A robot's elbow joint has a hollow motor shaft that drives the wave generator of a strain wave gear. 150 a year.

Along the axis from the gear end, in mm:

- 0 to 3: wave generator, bore 45; its four M4 screws lie on a 36 circle and reach 8 into the shaft.
- 6 to 10.5: rubber lip seal on 45.
- 11 to 18: ball bearing 45 x 58 x 7; its inner ring's face is 49 across.
- 25 to 59: magnet rotor, bore 40, to be bonded.
- 66 to 73: ball bearing 35 x 47 x 7.
- 76 to 96: brake disc, bore 33, pressed on.
- 98 to 102: encoder ring, bore 32, bonded.
- 103: fixed read head.

A cable tube, 25 outside, runs through the shaft and barely turns. Grease from the gear must not reach the encoder. Speed 3,200 rpm; torque about 5 N m; thrust both ways.

The torque is trivial: 5 N m in the thinnest part that carries it, under the brake disc, 33 outside and 27 inside, gives 1.3 MPa. Running truth and the seal's wear decide the part. I turn it from hardened and tempered 42CrMo4, induction-harden the seal's track, and grind the bearing and brake seats in one holding so that they share an axis.

The diameters step down from a collar toward the encoder, so each piece slides on from its own end. The 49 mm collar takes the front bearing's thrust on the inner ring only. The rotor's seat is 39.9 mm, which leaves room for adhesive.

The bore is 27 mm, 1 mm clear of the cable tube. From 25 to 40 mm along, it narrows to 25.6. That 0.3 mm gap holds the grease back without a second rubbing seal.

Four blind M4 threads, 9.5 mm deep, sit in the thick front end. The shaft is 102 mm long and stops 1 mm short of the read head.

CAD program (CadQuery, mm):

```python
"""Medium rotor shaft. Its gear end lies at z = 85, and z rises toward the encoder."""

import cadquery as cq

PITCH = {2: 0.4, 3: 0.5, 4: 0.7, 5: 0.8, 6: 1, 8: 1.25, 10: 1.5, 12: 1.75, 20: 2.5}
LEAD_IN = 0.5
GLUE = 0.1
TIGHT = 0.05
PILLAR_LOW = 7

SEAM = 1
PILOT = 3
SEAL_W = 5
BALL_W = 7
WAVE_WEB = 6
GREASE_GAP = 0.6
GREASE_LAND = 15

race = (64, 96, 135, 20)  # crossed roller bearing: bore, roller circle, outside, width
disc = (95, 13)  # output flange: diameter, thickness
cup = (102, 53)  # flexspline: diameter, length
tube = (25, 1.5)  # cable tube: diameter, wall
front_bearing = (6809, 45, 58)  # ball bearings: number, bore, outside
rear_bearing = (6807, 35, 47)
bore, collar, seat, tail = 27, 49, 40, 33
wave_screws = (36, 4, 4)  # bolt circle: diameter, count, thread
motor = (85, 56, 34, 5)  # stator, rotor, stack, end winding
brake = (20, 5)  # height, N m
lengths = (40, 90, 20, 14, 35)  # of the inner, outer, boss, wave and shield screws

race_top = race[3] + SEAM
ring_top = race_top + SEAM
cup_foot = ring_top + disc[1]
gear_top = cup_foot + cup[1]
front_z = gear_top + PILOT + SEAL_W
wall_top = front_z + BALL_W
stack_z = wall_top + 2 + motor[3]
stack_top = stack_z + motor[2]
can_top = stack_top + motor[3] + 5
rear_z = can_top - PILOT
shield_top = can_top + 7
brake_top = shield_top + brake[0]
reader_z = brake_top + PILLAR_LOW


def half_section(corners):
    """The section of a round piece through corners (diameter, z); a third number chamfers that corner."""
    points = [cq.Vector(c[0] / 2, c[1]) for c in corners]
    path = []
    for k, (corner, p) in enumerate(zip(corners, points)):
        sides = (points[k - 1], points[(k + 1) % len(points)])
        path += [p + (q - p).normalized() * corner[2] for q in sides] if len(corner) > 2 else [p]
    return cq.Workplane("XZ").polyline([(p.x, p.y) for p in path]).close()


def turned(*corners):
    return half_section(corners).revolve(360, (0, 0, 0), (0, 1, 0))


# The ground seats: diameter, from, to.
front, z0, z1 = front_bearing[1] + 0.01, gear_top - PILOT, wall_top
rear, z2, z3 = rear_bearing[1] + 0.01, rear_z, shield_top
hub, z4 = tail + TIGHT, brake_top + 1

end, gap, land = reader_z - 1, tube[0] + GREASE_GAP, stack_z + GREASE_LAND  # a narrow gap round the cable tube keeps the grease from the encoders
part = turned(
    (bore, z0, LEAD_IN), (front, z0, LEAD_IN), (front, z1), (collar, z1), (collar, stack_z),
    (seat - GLUE, stack_z), (seat - GLUE, z2, LEAD_IN), (rear, z2), (rear, z3, LEAD_IN), (hub, z3),
    (hub, z4 + 1, 0.3), (tail - 1 - GLUE, z4 + 1), (tail - 1 - GLUE, end, LEAD_IN), (bore, end, LEAD_IN),
    (bore, land + 2), (gap, land), (gap, stack_z), (bore, stack_z - 2),
)

# A blind thread is drilled three pitches deeper.
circle_d, count, m = wave_screws
pitch = PITCH[m]
tap_drill = round(m - pitch + 0.01, 1)
thread = lengths[3] - WAVE_WEB + 1.5

# The holes lie half a pitch off the axes.
mouths = cq.Workplane("XY", origin=(0, 0, z0)).polarArray(circle_d / 2, 180 / count, 360, count)
drilled = mouths.circle(tap_drill / 2).extrude(thread + 3 * pitch, combine=False)
threads = mouths.circle(m / 2).extrude(thread, combine=False)

result = part.cut(drilled).cut(threads)
```
